On a foot rest that swings 45° toes-down and 20° toes-up, this piece meets two adjustable stops. Positions are from the ankle axis, toward the sole and toward the toes, with the foot in neutral: the stops' round noses, 7.5 mm in radius, are centred at (-34, -17.5) and (47, -17.5), and back away to -56.5 and 62 to free the full swing; equal travel should free equal angle. The piece bolts to the foot rest's ear round a 13.8 mm shaft pilot, with four M4 screws on a 24 mm circle at 45° and a 4 mm pin at (20, -8). The noses stand 1.85 to 6.35 mm off the ear, and a flat skid on each stop lies beyond that. It takes 14.3 N m toes-down and 11 N m toes-up; ten a year.

Equal angle for equal travel settles the shape. I plot where each nose's centre lies, seen from the turning foot, at the start, middle and end of its travel, lay an arc through the three points, and set it in by the nose's radius and 0.05 mm. That gives two convex flanks, each run on 7° past its working ends.

The toes-down lever comes out at 26 mm at least, so the nose presses with 14.3 / 0.026 = 550 N. Plate 5 mm thick clears the skid by 1.35 mm and overlaps the nose by 3.15 mm. On so narrow a line the contact reaches about 1,000 MPa, hence 450 HB wear plate, laser-cut.

The screws have 4.5 mm clearance holes, so they cannot set the angle. The pin does, 21.5 mm from the axis, and it can take the full torque at about 665 N. The flanks stay unpainted.

The part in CadQuery (millimetres):

```python
"""Stop cam."""

import math
import cadquery as cq

TOES_UP, TOES_DOWN = 20, 45
PITCH = {3: 0.5, 4: 0.7, 5: 0.8, 6: 1, 8: 1.25}
CLEAR = {3: 3.4, 4: 4.5, 5: 5.5}
FLANGE_PCD = 24
PILOT_D = 14
STOP_V = -17.5
ANCHOR_U, STOP_TURNS, STOP_SWING = {1: 23, 2: 36}, {1: 18, 2: 12}, {1: TOES_DOWN, 2: TOES_UP}
STOP_TRAVEL = {n: turns * PITCH[8] for n, turns in STOP_TURNS.items()}
BLOCK_W = 15
SHOE_X = (11, 50)
CAM_T, CAM_HUB_D, CAM_OVERRUN, CAM_R, CAM_GAP = 5, 34, 7, 3, 0.05  # the flanks run on for so many degrees
CAM_PIN_U = 20
CAM_PIN_V = -8
CAM_PIN_D = 4
SIDES = (-1, 1)  # the toes-down stop's side, toward the knee, and the toes-up stop's, toward the sole


def turned(p, angle):
    """The point, turned about the ankle by so many degrees."""
    c, s = math.cos(math.radians(angle)), math.sin(math.radians(angle))
    return cq.Vector(p.x * c - p.y * s, p.x * s + p.y * c)


def stop_u(n, x):
    """How far from the ankle toward the sole a point of stop n lies; its x runs from the stop's fixed anchor, away from the ankle."""
    return SIDES[n - 1] * (ANCHOR_U[n] + x)


def nose_track(n, angle):
    """The middle of a shoe's nose, as the cam sees it, when its stopper is set to the angle."""
    nose = cq.Vector(stop_u(n, SHOE_X[0] + STOP_TRAVEL[n] * angle / STOP_SWING[n]), STOP_V)
    return turned(nose, -SIDES[n - 1] * angle)


def cam_flank(n):
    """Three points of the arc that follows the nose, so that equal travel of the stop frees equal angle; the first is nearest the hub."""
    swing = STOP_SWING[n]
    track = cq.Edge.makeThreePointArc(*[nose_track(n, angle) for angle in (0, swing / 2, swing)])
    centre, radius = track.arcCenter(), track.radius() - BLOCK_W / 2 - CAM_GAP
    return [centre + (nose_track(n, angle) - centre).normalized() * radius for angle in (-CAM_OVERRUN, swing / 2, swing + CAM_OVERRUN)]


def cam_blank():
    """The cam without its holes; its straight sides leave the hub at a tangent."""
    down, up, r = cam_flank(1), cam_flank(2), CAM_HUB_D / 2
    hub_down, hub_up = (
        turned(p.normalized() * r, way * math.degrees(math.acos(r / p.Length)))
        for way, p in zip(SIDES, (down[0], up[0]))
    )
    return (
        cq.Workplane("XY")
        .moveTo(hub_down.x, hub_down.y)
        .lineTo(down[0].x, down[0].y)
        .threePointArc(down[1], down[2])
        .lineTo(up[2].x, up[2].y)
        .threePointArc(up[1], up[0])
        .lineTo(hub_up.x, hub_up.y)
        .threePointArc((0, r), hub_down)
        .close()
        .extrude(CAM_T)
        # the corners at the ends of the flanks, all outside the hub
        .edges("|Z")
        .filter(lambda e: math.hypot(e.Center().x, e.Center().y) > r + 0.5)
        .fillet(CAM_R)
    )


result = (
    cam_blank()
    .faces(">Z")
    .workplane(origin=(0, 0, CAM_T))
    .hole(PILOT_D)
    .pushPoints([(CAM_PIN_U, CAM_PIN_V)])
    .hole(CAM_PIN_D)
    .polarArray(FLANGE_PCD / 2, 45, 360, 4)
    .hole(CLEAR[4])
)
```
